- Job: carry the clamping force of one M6 screw through the plastic floor of a prosthetic socket, so that the floor does not creep and slacken the screw.
- The floor is 7 mm thick. An aluminium adapter flange bears below it and an aluminium anchor above.
- The screw passes through with clearance. Its preload is about 5 kN.
- Room: the floor's rim runs 5.8 mm from the nearest screw axis, and some plastic must remain there.
- Sweat can reach it.
- Needed: 20 a year, four in each leg.

The sleeve must be as stiff as a metal joint and exactly as long as the floor is thick. I turn it from stainless 303, which machines easily and stands sweat.

It is 7 mm long, so flange and anchor close on metal while the plastic is only held in place. The 6.4 mm bore clears the M6 screw. The outside is 9.5 mm: its radius of 4.75 mm leaves about 1 mm to the floor's rim, less the hole's clearance.

Edges are broken by only 0.1 mm, to keep the bearing faces wide. Each face has π/4 × (9.3² − 6.6²) = 34 mm², so 5 kN gives about 150 MPa, which the aluminium on both sides also stands.

The part in CadQuery (millimetres):

```python
"""Socket sleeve."""

import cadquery as cq

SOCKET_FLOOR = 7
SLEEVE_D = 9.5
SLEEVE_BORE = 6.4
EDGE = 0.1

# takes a screw's preload off the nylon
result = (
    cq.Workplane("XY")
    .circle(SLEEVE_D / 2)
    .circle(SLEEVE_BORE / 2)
    .extrude(SOCKET_FLOOR)
    .faces("<Z or >Z")
    .edges()
    .chamfer(EDGE)
)
```
